This part strips all eight tips off our pipette at once by moving 6 mm down. Heights are from the housing's sole; lengths run from the first fitting toward the heel.

Fittings stand at 9 mm pitch, up to 3.04 mm thick below 0.7 mm. The tips' collars are 4.2 mm across, their tops at -4.2 mm, and each tip holds with 3 N. A bar 8 mm wide carries the fittings, its underside at 2.2 mm, running past the sole's opening at both ends. That opening is 12.6 mm wide, from -5.7 to 104.7 mm, with a round heel.

Two levers push, one each side, 4.45 to 5.95 mm from the middle plane. Their round noses, 4.4 mm across, rest at length 30.4, height 13.8 mm, and shift 0.6 mm lengthwise. Housing ribs 1.4 mm thick cross both sides from 6.35 mm up, at 13.5, 40.5 and 58.5 mm; the last reaches 26 mm and can guide. Ethanol wipes, 1 m drops. 3,000 yearly.

The comb has to reach round the bar, so it is a trough: a floor under the bar and two side walls that rise past the bar to the levers. Die casting in aluminium A380 forms floor, walls, notches and horns in one shot, with drafted walls.

The floor's slot is 3.4 mm wide. It clears the fittings and catches each 4.2 mm collar by 0.4 mm a side. The end walls stop at 1.9 mm, just under the bar.

Each side has a lug with a 4.6 mm notch for the lever's nose, open toward the toe and long enough for its shift. The push lands 1.1 mm from the row's middle, so 24 N tilts the comb with only 26 N mm. Horns up to 32 mm high straddle the guide ribs over 19.7 mm and take that with 1.3 N at each end, too little to jam.

At the other ribs the walls drop to 5.5 mm to pass beneath. Four tips at 3 N, 19 mm away on average, give 229 N mm, about 6 MPa in walls 8 mm deep.

The part in CadQuery (millimetres):

```python
"""Ejector comb. x runs from the housing's toe to its heel, with the first fitting at x = 11.5; y is up from the sole, z across from the middle plane."""

from math import atan, cos, degrees, radians, sin, tan
import cadquery as cq

WALL = 2.2
PLAY = 0.2
HALF = 14.5
PITCH = 9
FIRST = 11.5
COMB_FROM, COMB_TO, COMB_HALF, COMB_OUT, COMB_SLOT = 6, 116, 6.1, -2.5, 3.4
COMB_TRAVEL, COMB_WALL, COMB_FLOOR, COMB_SIDE, COMB_LOW, COMB_DRAFT = 6, 1.85, 2.6, 7, 5.5, 1.1
BACKING, RIB_T, HORNS_HALF = [(25, 11), (52, 14), (70, 26)], 1.4, 7  # housing ribs (x, top) above the bar; the last guides the comb
GUIDE_X, GUIDE_TOP = BACKING[-1]
EJECTOR_TRAVEL = 8
LEVER_AT = (34, 10.8)
LEVER_ARM = 10.5
LEVER_NOSE = 4.4
LEVER_SWING = degrees(atan(EJECTOR_TRAVEL / 2 / LEVER_ARM))  # to each side of the middle of the travel
LEVER_REACH = COMB_TRAVEL / 2 / sin(radians(LEVER_SWING))
LEVER_TIP = cq.Vector(LEVER_REACH * cos(radians(LEVER_SWING)), LEVER_REACH * sin(radians(LEVER_SWING)))


def level(y, x=0):
    """A workplane square to the y axis."""
    return cq.Workplane(cq.Plane(origin=(x, y, 0), xDir=(1, 0, 0), normal=(0, 1, 0)))


def shoe(w, y):
    """The comb's plan, w inside its outline: square at the toe, round at the heel."""
    heel, r = COMB_TO - COMB_HALF, COMB_HALF - w
    return (
        level(y)
        .moveTo(heel, r)
        .lineTo(COMB_FROM + w, r)
        .lineTo(COMB_FROM + w, -r)
        .lineTo(heel, -r)
        .threePointArc((heel + r, 0), (heel, r))
        .close()
    )


def comb_room(top):
    floor = COMB_OUT + COMB_FLOOR
    flare = (top - floor) * tan(radians(COMB_DRAFT))
    room = cq.Solid.makeLoft([shoe(COMB_WALL, floor).val(), shoe(COMB_WALL - flare, top).val()], True)
    return cq.Workplane(obj=room).faces("<Y").edges().fillet(0.6)


nose, end, horns = cq.Vector(*LEVER_AT) + LEVER_TIP, WALL - 0.3, GUIDE_TOP + COMB_TRAVEL
(toe_rib, _), (mid_rib, _), _ = BACKING

comb = shoe(0, COMB_OUT).extrude(horns - COMB_OUT).faces("<Y").edges().fillet(0.4)
comb = comb.cut(comb_room(horns + 1))

# side walls, with a notched lug for each lever and horns for the guide rib
sides = (
    cq.Workplane("XY")
    .polyline([
        (0, -5), (120, -5), (120, end - 4.8), (COMB_TO - 0.8, end), (110, end), (108, COMB_SIDE),
        (GUIDE_X + HORNS_HALF + 3, COMB_SIDE), (GUIDE_X + HORNS_HALF - 2, horns), (GUIDE_X - HORNS_HALF + 2, horns),
        (GUIDE_X - HORNS_HALF - 3, COMB_LOW), (mid_rib - 1.5, COMB_LOW), (mid_rib - 3, nose.y + 5.5),
        (nose.x - 1.2, nose.y + 5.5), (nose.x - 1.2, COMB_LOW), (toe_rib - 2, COMB_LOW), (toe_rib - 3, COMB_SIDE),
        (11, COMB_SIDE), (9, end), (COMB_FROM + 0.8, end), (0, -4.5),
    ])
    .close()
    .extrude(HALF, both=True)
)
notch = (
    cq.Workplane("XY", origin=(nose.x - 2, nose.y, 0))
    .slot2D(6 + LEVER_NOSE + PLAY, LEVER_NOSE + PLAY)
    .extrude(HALF, both=True)
)
comb = comb.intersect(sides).cut(notch)

# grooves for the guide rib, wider towards the outside
groove_from = COMB_HALF - COMB_WALL
groove_w, groove_h = RIB_T + 2 * 0.13, horns + 1 - COMB_LOW
flare = (HALF - groove_from) * tan(radians(2))
groove = (
    cq.Workplane("XY", origin=(GUIDE_X, COMB_LOW + groove_h / 2, groove_from))
    .rect(groove_w, groove_h)
    .workplane(offset=HALF - groove_from)
    .rect(groove_w + 2 * flare, groove_h + 2 * flare)
    .loft(ruled=True)
)
comb = comb.cut(groove).cut(groove.mirror("XY"))

# the slot has room for twelve fittings
flare = (COMB_FLOOR + 1) * tan(radians(3))
slot = (
    level(COMB_OUT, FIRST + 5.5 * PITCH)
    .slot2D(11 * PITCH + COMB_SLOT, COMB_SLOT)
    .workplane(offset=COMB_FLOOR + 1)
    .slot2D(11 * PITCH + COMB_SLOT + 2 * flare, COMB_SLOT + 2 * flare)
    .loft(ruled=True)
)
comb = comb.cut(slot)

result = comb
```
